- 40,000 a year, two on each laboratory stirrer.
- The part turns a potentiometer by hand, also in gloves, and shows its position by sight and touch.
- Datum: the panel's face, on the shaft's axis.
- Shaft: 6 mm, split by a 1 mm slot, with 18 grooves 0.25 mm deep along its last 7 mm. It ends 12.5 mm above the panel.
- Under the part: a nut 11.5 mm over its corners and a 7 mm bush, up to 2.5 mm above the panel.
- Room: 40 mm across, 20 mm high.
- Travel 300 degrees. Turning takes up to 14 N mm; users push to 60 N mm against the end stops.
- It must not rub on the panel. Wiped with 70% ethanol.

At 30.5 mm across, the 60 N mm at the stops is only 4 N at the rim, and a glove still finds a grip on the 14 mm height. ABS, injection moulded, gives a good surface at this volume.

The knob is hollow with 2 mm walls, which clears nut and bush and avoids sink marks. Three 1.2 mm ribs tie the hub to the wall.

The bore is 5.8 mm, so it squeezes the split 6 mm shaft, and 18 small teeth in it engage the grooves and carry the torque. A lead-in helps the shaft enter. The shaft's end meets the closed end of the bore, 11.5 mm above the knob's rim; with the shaft ending 12.5 mm above the panel, the rim stays 1 mm clear.

A pointer, 6.4 × 3.6 mm and raised 0.5 mm, can be felt as well as seen.

The model, in CadQuery:

```python
"""Knob. Pointer toward +x; z = 0 is the rim, 1 mm above the panel's face; the splined bore squeezes the split 6 mm shaft."""

import cadquery as cq

WALL = 2.5
KNOB_D = 30.5
KNOB_H = 14
KNOB_GAP = 1
KNOB_WALL = 2
POINTER = (6.4, 3.6)
POINTER_R = 9
POINTER_H = 0.5
POT_SHAFT = 6
POT_END = 15
POT_TEETH = 18
POT_GROOVE = (0.25, 0.4)
KNOB_GRIP, KNOB_SEAT, KNOB_HUB_WALL, KNOB_LEAD = 0.2, 5.8, 1.5, 0.5

end, ceiling = POT_END - WALL - KNOB_GAP, KNOB_H - KNOB_WALL

# planes that face down, into the knob
below_ceiling = cq.Plane(origin=(0, 0, ceiling), xDir=(1, 0, 0), normal=(0, 0, -1))
below_end = cq.Plane(origin=(0, 0, end), xDir=(1, 0, 0), normal=(0, 0, -1))

knob = (
    cq.Workplane(obj=cq.Solid.makeCone(KNOB_D / 2, KNOB_D / 2 - 0.55, KNOB_H))
    .faces(">Z")
    .edges()
    .fillet(1.2)
)
hollow = (
    cq.Workplane(obj=cq.Solid.makeCone(KNOB_D / 2 - KNOB_WALL, KNOB_D / 2 - KNOB_WALL - 0.45, ceiling))
    .faces(">Z")
    .edges()
    .fillet(0.6)
)
hub = (
    cq.Workplane(below_ceiling)
    .circle(POT_SHAFT / 2 + KNOB_HUB_WALL)
    .extrude(ceiling - end + KNOB_SEAT, taper=1)
)
ribs = (
    cq.Workplane(below_ceiling)
    .polarArray(KNOB_D / 4, 60, 360, 3)
    .rect(KNOB_D / 2 - 2 * KNOB_WALL, 1.2)
    .extrude(KNOB_SEAT - 1, taper=1)
)

# splined bore, wider toward its mouth
teeth = (
    cq.Workplane(below_end)
    .polarArray(POT_SHAFT / 2, 180 / POT_TEETH, 360, POT_TEETH)
    .rect(2 * POT_GROOVE[0], POT_GROOVE[1])
    .extrude(KNOB_SEAT, taper=0.55)
)
bore = (
    cq.Workplane(below_end)
    .circle((POT_SHAFT - KNOB_GRIP) / 2)
    .extrude(KNOB_SEAT, taper=-0.55)
    .cut(teeth)
)
lead_in = cq.Workplane(
    obj=cq.Solid.makeCone(
        POT_SHAFT / 2 + KNOB_LEAD,
        POT_SHAFT / 2 - KNOB_LEAD,
        2 * KNOB_LEAD,
        pnt=cq.Vector(0, 0, end - KNOB_SEAT),
    )
)

pointer = (
    cq.Workplane("XY", origin=(POINTER_R, 0, KNOB_H))
    .slot2D(*POINTER)
    .extrude(POINTER_H, taper=20)
)

result = knob.cut(hollow).union(hub).union(ribs).cut(bore).cut(lead_in).union(pointer)
```
